Behind a patch panel, a tray for tied cables hangs between two arms; design the right-hand one, seen from behind. Give sizes in mm from the back of the panel's jack plate, the panel's mid-height, and the plane of the tray's right end.

- Jack plate: 1.5 thick, with two upright mortises 1.7 wide, centred 0.75 outboard, at heights −8.5 to −1 and 4 to 17. Its front is reachable during assembly. The joint is permanent and must conduct.
- Tray: its end lies in the datum plane, 101 to 132 back, from height −0.2 to 8.3. M3 screws enter it from outboard, 107 and 127 back at height 3.
- Room: 2.75 inboard, where the end jack tilts out; 8.5 outboard, screw heads included; 151 back.
- Load: 15 N, down or sideways, 116 back, with no lasting bend.
- Dry rooms. 30,000 a year.

Sideways load is the hard case for a flat strip, so the lower edge is turned inboard as a ledge. At 2.6 mm wide it stays inside the 2.75 mm that the jack leaves, and makes the 14 mm high section at the tray about five times as stiff sideways.

The arm is 1.5 mm HC260LA steel, nickel-plated so that its joints conduct. At the plate it is 23 mm high, because the bending is greatest there; the lower edge then steps up. The ledge follows that step, so it is formed in a press tool, with 8 mm radii where it turns. The two 3.4 mm screw holes are pierced after forming, to stay true.

Two tenons pass through the plate and are riveted over to heads of 2.7 × 8.3 mm, which fills the mortises' width and pulls the arm's shoulders tight. Under the downward load the arm bears on its lower corner, 19.25 mm below the upper tenon's middle, so that tenon pulls with 15 × 116/19.25 = 90 N. On 7 × 1.5 mm that is 9 MPa.

Sideways the tenons are the weak spot. The screwed-on tray keeps the two arms parallel, so each bends in an S and its tenons take about half of 15 × 107, or 800 N·mm. On 2 × 7 × 1.5²/6 = 5.25 mm³ that is 153 MPa, 9% more than the 140 MPa at which DC01 may already yield. In DC01 the arm could thus keep a bend, so it is made of HC260LA, which yields at 240 MPa or more. This steel stretches nearly as far as DC01, so the ledge and the rivet heads can still be formed.

The part in CadQuery (millimetres):

```python
"""Right arm. A web with a stepped ledge and two tenons; x = 0 is its inner face.

y is measured from the panel's front and falls towards the rear: the back of the frame, which is
the jack plate, lies at y = -9. z is measured from the panel's mid-height.
"""

import math

import cadquery as cq

WINDOW_R = 0.3
FRAME_T = 1.5
FRAME_BACK = -9
FRAME_FRONT = FRAME_BACK + FRAME_T
ARM_T, ARM_R = 1.5, 0.8  # in HC260LA: a sideways load could bend tenons of DC01 for good
ARM_END = -143
ARM_CORNER = 1.5
ARM_TOP, ARM_LOW, ARM_STEP = 11.5, -11.5, -2.5
RAMP_FROM, RAMP_TO, RAMP_R = -57, -80, 8
LEDGE_W = 2.6  # clears an end jack that is as wide as the ports' pitch
MORTISE, TENON_ZS = (1.7, 7.5), (7.75, -4.75)
TENON_HEAD = (2.7, 8.3, 0.7)  # the head as upset
SCREW_YS, SCREW_Z = (-116, -136), 3  # low on the arm, so that the tray's tapped collars clear its bend
CLEARANCE_D = 3.4


def arm_form(inset, depth=LEDGE_W, margin=10):
    """What the right arm's outer face encloses (inset 0), or its inner face (inset ARM_T)."""
    top, back = ARM_TOP + margin, ARM_END - margin
    low, step = ARM_LOW + inset, ARM_STEP + inset
    # an even wall along the ramp shifts both of its corners forward
    shift = inset * math.tan(math.atan2(ARM_STEP - ARM_LOW, RAMP_FROM - RAMP_TO) / 2)
    ramp_from, ramp_to = RAMP_FROM + shift, RAMP_TO + shift
    return (
        cq.Workplane("YZ", origin=(ARM_T - inset, 0, 0))
        .polyline([(margin, top), (back, top), (back, step), (ramp_to, step),
                   (ramp_from, low), (margin, low)])
        .close()
        .extrude(inset - ARM_T - depth)
        .edges("|X").edges(cq.selectors.NearestToPointSelector((0, ramp_from, low)))
        .fillet(RAMP_R - inset)
        .edges("|X").edges(cq.selectors.NearestToPointSelector((0, ramp_to, step)))
        .fillet(RAMP_R + inset)
        .faces(">X").edges().filter(lambda e: e.BoundingBox().zmax < 0)
        .fillet(ARM_R + ARM_T - inset)
    )


head_w, head_l, head_h = TENON_HEAD
upset = [(FRAME_BACK, MORTISE, FRAME_T), (FRAME_FRONT, (head_w, head_l), head_h)]

outline = (
    cq.Workplane("YZ")
    .polyline([(FRAME_BACK, ARM_TOP), (ARM_END, ARM_TOP), (ARM_END, ARM_LOW), (FRAME_BACK, ARM_LOW)])
    .close()
    .pushPoints([(y, SCREW_Z) for y in SCREW_YS])
    .circle(CLEARANCE_D / 2)
    .extrude(2 * LEDGE_W, both=True)
    .edges("|X and <Y and >Z")
    .fillet(ARM_CORNER)
)
arm = arm_form(0).cut(arm_form(ARM_T)).intersect(outline)

# the tenons fill their mortises and spread over the frame's front
for y, size, length in upset:
    tenons = (
        cq.Workplane("XZ", origin=(0, y, 0))
        .pushPoints([(ARM_T / 2, z) for z in TENON_ZS])
        .rect(*size)
        .extrude(-length)
        .edges("|Y")
        .fillet(WINDOW_R)
    )
    arm = arm.union(tenons)

result = arm
```
